- Carries the winding plug of a gate closer on the gate, and gives its lock pin something to rest on.
- Datum: the bearing face of the plug's 18 mm collar, on the plug's axis, 11.5 mm above the timber. Plus is away from the spring.
- Plug: an 11.7 mm journal runs from 0 to 15 mm. It must turn freely after plating and slide in from the collar's side.
- Pin holes lie at 8.2 and 12.2 mm. The 3 × 12 mm pin stands in one of them, its centreline 2.7 mm beside the axis and its inner end 0.9 mm past it.
- A 3 mm bar in another hole must swing over the top, from one side to the other.
- Load: 3 N m through the pin, about 400 N downward where it rests. Up to 2.2 N m of that is steady.
- One 4 × 25 mm countersunk wood screw, 8 mm head.
- The hinge line crosses the axis at −72 mm, at 20 degrees; the gate is flat for 50 mm beside it.
- Bright finish for outdoors. Yearly need: 100,000.

The pin at 8.2 mm has its near side at 6.7 mm, so the wall that carries the journal can be 6.5 mm thick at most. Its bore is 12.0 mm, opening to 12.1 mm toward the collar, where a sliding core draws out. Everything else in this zinc die casting comes from a pull square to the foot.

Behind the wall, two ribs 9 mm high flank a pocket 15 mm wide. The pin lies on a rib's inner edge, rounded to 0.5 mm. The ribs end 2.5 mm below the axis, which leaves the bar free to swing over the top. The pocket's floor clears the journal by 1.1 mm.

Hollows from below leave 2.5 mm of metal under the bore and under the pocket, and keep the foot solid round the screw. The foot is 34 mm long and 25 mm wide, with its countersunk hole 26.5 mm from the wall's face. Two 1 mm spurs keep it from swivelling. Copper, nickel and chrome go on last.

The model, in build123d:

```python
"""Adjusting bracket. Its origin lies on the timber, 11.5 mm straight below the brief's datum; x runs away from the spring, z up."""

from math import cos, radians, sin, tan
from build123d import *

AXIS_H = 11.5  # the spring's axis above the timber
FOOT_T, FOOT_W = 5.5, 25
WALL_DRAFT = 1
EDGE_R = 0.5
SPUR_D, SPUR_H, SPUR_TAPER = 3, 1, 15  # two under the foot bite the timber and keep the foot from swivelling on its screw
HOLLOW_R, HOLLOW_TAPER = 2, 10  # hollows under the foot, which leave the metal round the screw solid
SCREW_HOLE_D, SINK_D = 5, 8.8
ADJ_L, ADJ_TAPER, ADJ_NOSE_W, ADJ_NOSE_R = 34, 11, 18, 5.5
ADJ_WALL_T, ARCH_CENTRE_H = 6.5, 15
BORE_D, BORE_DRAFT = 12, 0.5  # at its narrow end
ADJ_HOLE_X = 26.5
RIB_H, RIB_L, RIB_LEAN, RIB_ROOT_R, STEP_R = 9, 19, 10, 1.2, 0.7
POCKET_L, POCKET_W = 10.5, 15
POCKET_FLOOR = 4.5
ADJ_NOTCH = (-3, 15, 5, 15, 3)  # parts the wall's foot into two legs
ADJ_HOLLOW = (7.5, 15, 21.5, 14, 2)
ADJ_SPUR = (15, 9.4)  # near enough to the screw for it to draw them in


def slope(angle):
    return tan(radians(angle))


def spurs(x, y):
    with BuildPart() as part:
        with BuildSketch():
            with Locations((x, y), (x, -y)):
                Circle(SPUR_D / 2)
        extrude(amount=-SPUR_H, taper=SPUR_TAPER)
    return part.part


def hollow(start, start_w, end, end_w, depth):
    with BuildPart() as part:
        with BuildSketch() as outline:
            Polygon((start, -start_w / 2), (end, -end_w / 2), (end, end_w / 2), (start, start_w / 2), align=None)
            fillet(outline.vertices(), HOLLOW_R)
        extrude(amount=depth, taper=HOLLOW_TAPER)
        fillet(part.edges().group_by(Axis.Z)[-1], EDGE_R)
    return part.part


def rim(faces):
    """The edges round a run of faces."""
    edges = [edge for face in faces for edge in face.edges()]
    return ShapeList(edge for edge in edges if edges.count(edge) == 1)


def wall_back(z):
    return ADJ_WALL_T - z * slope(WALL_DRAFT)


def bore(length):
    """The plug's bearing, from the back of the wall toward -x."""
    with BuildPart() as part:
        with BuildSketch(Plane.YZ.offset(ADJ_WALL_T)):
            with Locations((0, AXIS_H)):
                Circle(BORE_D / 2)
        extrude(amount=-length, taper=-BORE_DRAFT)
    return part.part


straight, high = ADJ_WALL_T + RIB_ROOT_R, 2 * ARCH_CENTRE_H
with BuildPart() as bracket:
    with BuildSketch() as plan:
        with BuildLine():
            Polyline((straight, FOOT_W / 2), (-FOOT_T, FOOT_W / 2), (-FOOT_T, -FOOT_W / 2), (straight, -FOOT_W / 2))
            for s in (1, -1):
                TangentArc((straight, s * FOOT_W / 2), (ADJ_L, s * ADJ_NOSE_W / 2), tangent=(1, 0))
            Line((ADJ_L, ADJ_NOSE_W / 2), (ADJ_L, -ADJ_NOSE_W / 2))
        make_face()
        fillet(plan.vertices().group_by(Axis.X)[-1], ADJ_NOSE_R)
    extrude(amount=RIB_H, dir=(0, 0, 1))
    draft(bracket.faces().filter_by(Plane.XY, reverse=True), Plane.XY, ADJ_TAPER)
    with BuildSketch(Plane.YZ):
        with BuildLine():
            reach = ARCH_CENTRE_H * cos(radians(ADJ_TAPER)) + FOOT_W / 2 * sin(radians(ADJ_TAPER))
            flank = PolarLine((FOOT_W / 2, 0), reach, 90 + ADJ_TAPER)
            arch = TangentArc(flank @ 1, (-(flank @ 1).X, (flank @ 1).Y), tangent=flank % 1)
            Polyline(arch @ 1, (-FOOT_W / 2, 0), flank @ 0)
        make_face()
    extrude(amount=straight)
    with BuildSketch(Plane.XZ) as side:
        Polygon((0, 0), (ADJ_L + 1, 0), (ADJ_L + 1, FOOT_T), (RIB_L, FOOT_T), (RIB_L - (RIB_H - FOOT_T) * slope(RIB_LEAN), RIB_H),
                (wall_back(RIB_H), RIB_H), (wall_back(high), high), (high * slope(WALL_DRAFT), high), align=None)
        fillet(side.vertices().filter_by_position(Axis.X, RIB_L - 1, RIB_L + 1), STEP_R)
        fillet(side.vertices().sort_by_distance((wall_back(RIB_H), RIB_H, 0))[0], RIB_ROOT_R)
    extrude(amount=FOOT_W, both=True, mode=Mode.INTERSECT)
    cut_faces = [face for face in bracket.faces() if abs(face.center().Y) < 0.1 and 1 < face.center().Z < ARCH_CENTRE_H + 1 and face.center().X < ADJ_L - 2]
    fillet(rim(cut_faces).filter_by_position(Axis.Z, 1, high), EDGE_R)
    with BuildPart(mode=Mode.SUBTRACT) as pocket:
        with BuildSketch(Plane.XY.offset(POCKET_FLOOR)):
            with Locations((wall_back(POCKET_FLOOR) + POCKET_L / 2, 0)):
                Rectangle(POCKET_L, POCKET_W)
        extrude(amount=RIB_H, taper=-WALL_DRAFT)
        fillet(pocket.edges().filter_by_position(Axis.Z, 0, RIB_H + 1), EDGE_R)
    mouth = bracket.edges().sort_by_distance((RIB_L - POCKET_L / 2, POCKET_W / 2, RIB_H))[0]
    fillet(mouth, EDGE_R)  # all round the pocket: the lock pin lies on this edge
    add([bore(ADJ_WALL_T), hollow(*ADJ_NOTCH), hollow(*ADJ_HOLLOW)], mode=Mode.SUBTRACT)
    with Locations((ADJ_HOLE_X, 0, FOOT_T)):
        CounterSinkHole(SCREW_HOLE_D / 2, SINK_D / 2, counter_sink_angle=90)
    add(spurs(*ADJ_SPUR))

result = bracket.part
```
